- Links a robot's head to its trunk. Both hinges are set by hand and then locked together by one screw.
- Datum: the lower pin; the upper pin is 49 mm away. Both are 6 mm across and 16 mm long, and lie sideways.
- Trunk and head each offer a tongue, 6 mm thick, with an eye of 8 mm radius round its pin.
- The head's tongue runs on forward as an arm 12 mm high, with its lower edge 6.4 mm below the upper pin's axis. With the head level, that arm makes 73° with the link; the head must nod a further 18°.
- The head weighs about 0.3 kg, centred within 50 mm of the upper pin, and must not slip when steps shake it.
- The lock: an M4 countersunk screw, 25 mm long, with a nut 8 mm thick on the other side.
- One per robot, 60 a year; used indoors.

One screw has to lock two hinges, so the link itself must act as the clamp. It is 16 mm wide with a fork at each end, and a slit joins both forks from behind. Only a front wall of 1.5 mm holds the halves together. The M4 screw in the middle draws the slit shut, the wall gives, and both forks grip.

The slot is 6.04 mm wide, so the halves close by only 0.04 mm. The wall bends each time the head is reset, so I mill the link from 7075, which springs further than 6061 before it yields.

With 2 kN in the screw, each fork gets up to 1 kN on two faces: 2 × 1000 × 0.15 × 0.0055 = 1.7 N m, less what the wall takes. The head at 3 g asks about 0.4 N m at the upper pin. The lower pin has the harder task: the head's centre can lie 49 + 50 = 99 mm from it, which asks 0.3 × 29.4 × 0.099 = 0.87 N m.

The wall's middle lies 5.25 mm in front of the screw. At worst the forks bite only on the tongues' rear edges, 8 mm behind the screw. Each then gets 1000 × 5.25 / 13.25 = 396 N, and holds 2 × 396 × 0.15 × 0.008 = 0.95 N m. So the lower fork holds too, but with only a tenth to spare: the screw must really reach 2 kN, and the tongues must stay free of grease.

The lower fork is 9 mm deep from its pin. At the head that depth would meet the arm after about 3° of nod, so the upper fork is 13 mm deep.

CAD program (CadQuery, mm):

```python
"""Neck link. A clevis at each end, along x from the clamp screw, with y to the front.

It is slit from behind. The screw draws the slit shut, the front wall gives, and both forks grip their tongues."""

import cadquery as cq

CLEARANCE = {2: 2.4, 2.5: 2.9, 3: 3.4, 4: 4.5, 5: 5.5}
SUNK_HEAD = 2.24  # ISO 10642, times the thread's diameter
NECK_LINK = 49
NECK_EYE = 8
NECK_TONGUE = 6
NECK_HALF = 8
NECK_PIN = 6
NECK_WIDTH, NECK_ROOTS = 12, (9, 13)  # the link across, and from each pin to the root of its fork
NECK_WEB, NECK_PLAY = 1.5, 0.04  # the link's front wall, behind which it is slit; the play of its forks before the nut is turned

end, gap, front = NECK_LINK / 2, (NECK_TONGUE + NECK_PLAY) / 2, NECK_WIDTH / 2
pins = [(-end, 0), (end, 0)]

eyes = cq.Workplane("XY").pushPoints(pins).circle(NECK_EYE).extrude(NECK_HALF, both=True)
link = (
    cq.Workplane("XY")
    .box(NECK_LINK, NECK_WIDTH, 2 * NECK_HALF)
    .union(eyes)
    .edges("|Z")
    .filter(lambda e: abs(e.Center().y) > 1)
    .fillet(4.5)
)

for side, root in zip((-1, 1), NECK_ROOTS):
    fork = (
        cq.Workplane("XY")
        .box(NECK_LINK, 2 * NECK_EYE, 2 * gap)
        .edges("|Y")
        .edges("<X" if side > 0 else ">X")
        .fillet(1.6)
        .translate((side * (end - root + NECK_LINK / 2), 0, 0))
    )
    link = link.cut(fork)

slit = cq.Workplane("XY", origin=(-end, -NECK_EYE, -gap)).box(
    2 * end, NECK_EYE + front - NECK_WEB, 2 * gap, centered=False
)
link = link.cut(slit)

link = link.faces(">Z").workplane(origin=(0, 0, 0)).pushPoints(pins).hole(NECK_PIN + 0.05)
link = link.faces("<Z").workplane(origin=(0, 0, 0)).cskHole(CLEARANCE[4], SUNK_HEAD * 4, 90)

result = link
```
